Outer half of a toy tipping ram; 60,000 a year. It should look like a multi-stage cylinder. Distances run along the ram from its foot pivot.

The pivot sits in two slots, 5.4 mm wide and open at the top, in plates between 8.7 and 11.3 mm from the centre. Once the ram is in, fingers on the front mudguards close the slots 2.9 mm above the pivot's centre and keep it down. A cross wall stands 11 mm beyond the pivot.

An acetal rod slides inside. It is 10.2 mm thick, 9.8 near its head, with an 11.8 mm collar whose upper face is 94.9 mm from its head pin. Its forked end, 123 mm from that pin, carries two opposite catches, 3.6 mm wide, at 119 mm. They reach a radius of 6.9 mm and can spring in by 0.8 mm. The head pin moves from 118.8 to 194.8 mm, in lugs of 4.6 mm radius.

Out, the ram must hold a 14 N push, yet let go below 60 N, and stop a 97 N pull. In, it must hold 15 N against pulling out. Sand gets in; air must get out.

The collar is wider than the rod, so the rod has to enter from the foot. I leave the foot open, which also lets air and sand out. A long core pin draws that way, and the ABS tube is parted lengthwise through its two 5 mm pivot pegs.

The bore widens from 12.1 mm to 14 mm at the foot, for draft. Catches rubbing on that taper would drag unevenly, so two parallel lands stand in it at a radius of 6.1 mm. They begin just past the pivot with a ramp, and the catches drop behind it to hold the ram in. Two windows, 75.8 mm up, take the catches when the ram is out.

At 100 mm a shoulder narrows the bore to a 10.5 mm guide. The collar stops there; 97 N on about 19 mm² is 5 MPa. The mouth ends at 113.5 mm, just short of the lugs. Outside, the tube steps from 16.2 to 15.4 and 14.6 mm, which gives the multi-stage look and keeps the wall at 1.1 mm or more.

CAD program (CadQuery, mm):

```python
"""Ram barrel. Along z from its trunnions."""

from math import radians, tan
import cadquery as cq

HINGE = (-124, 73)
TIP = 47.5
EYE = (27.5, -21)
LUG = (136.5, -6)
FOOT, TRUNNION_D, BRACKET_Y = (98, 51.5), 5, 10
BARREL_DS, BARREL_STEPS, BARREL_TAIL, MOUTH = (16.2, 15.4, 14.6), (53, 86), -5, 113.5
GUIDE_D, SHOULDER, BORE, BORE_DRAFT = 10.5, 100, 12.1, 0.52
CATCH_Z, CATCH_R, CATCH_W, CATCH_FLAT = -119, 6.9, 3.6, 1  # on each half of the fork
RAMP_UP, RAMP_DOWN = 32, 40  # the flanks of a catch that hold the bed up, and down
LAND_R, LAND_ARC = 6.1, 44  # two parallel lands in the bore, on which the catches rub


def bed_place(tip):
    return (
        cq.Location((HINGE[0], 0, HINGE[1]))
        * cq.Location((0, 0, 0), (0, 1, 0), -tip)
        * cq.Location((-EYE[0], 0, -EYE[1]))
    )


def on_bed(point, tip=TIP):
    return cq.Vector((bed_place(tip) * cq.Location((point[0], 0, point[1]))).toTuple()[0])


RAM_FOOT, RAM_HEAD = cq.Vector(FOOT[0], 0, FOOT[1]), on_bed(LUG)
RAM_OUT, RAM_IN = (RAM_HEAD - RAM_FOOT).Length, (on_bed(LUG, 0) - RAM_FOOT).Length


def flank(r, ramp):
    """How far a flank lies from the middle of the rod's catch, at radius r."""
    return CATCH_FLAT / 2 + (CATCH_R - r) / tan(radians(ramp))


def barrel_bore():
    """Widens to the foot and runs on past it. The lands stay parallel, and end in ramps that hold the bed down."""
    start, r = RAM_IN + CATCH_Z + 0.05, BARREL_DS[2] / 2
    land = (
        cq.Workplane("XZ")
        .polyline([
            (LAND_R, SHOULDER),
            (LAND_R, start + flank(LAND_R, RAMP_DOWN)),
            (r, start + flank(r, RAMP_DOWN)),
            (r, SHOULDER),
        ])
        .close()
        .revolve(LAND_ARC, (0, 0, 0), (0, 1, 0))
        .rotate((0, 0, 0), (0, 0, 1), -LAND_ARC / 2)
    )
    foot, draft = BARREL_TAIL - 30, tan(radians(BORE_DRAFT))
    bore = (
        cq.Workplane("XZ")
        .polyline([
            (0, foot),
            (BORE / 2 + (SHOULDER - foot) * draft, foot),
            (BORE / 2, SHOULDER),
            (GUIDE_D / 2 + (MOUTH - SHOULDER) * draft, SHOULDER),
            (GUIDE_D / 2, MOUTH),
            (0, MOUTH),
        ])
        .close()
        .revolve(360, (0, 0, 0), (0, 1, 0))
    )
    return bore.cut(land).cut(land.rotate((0, 0, 0), (0, 0, 1), 180))


ends = (BARREL_TAIL, *BARREL_STEPS, MOUTH)
window, half = RAM_OUT + CATCH_Z, flank(LAND_R, RAMP_UP) + 0.03

barrel = cq.Workplane("XZ").circle(TRUNNION_D / 2).extrude(BRACKET_Y + 1.3, both=True)
for d, z0, z1 in zip(BARREL_DS, ends, ends[1:]):
    barrel = barrel.union(cq.Workplane("XY", origin=(0, 0, z0)).circle(d / 2).extrude(z1 - z0))
barrel = barrel.cut(barrel_bore())

# the rod's catches click in here and hold the bed up
barrel = barrel.cut(
    cq.Workplane("XY", origin=(0, 0, window)).box(2 * BARREL_DS[0], CATCH_W + 0.6, 2 * half)
)

result = barrel
```
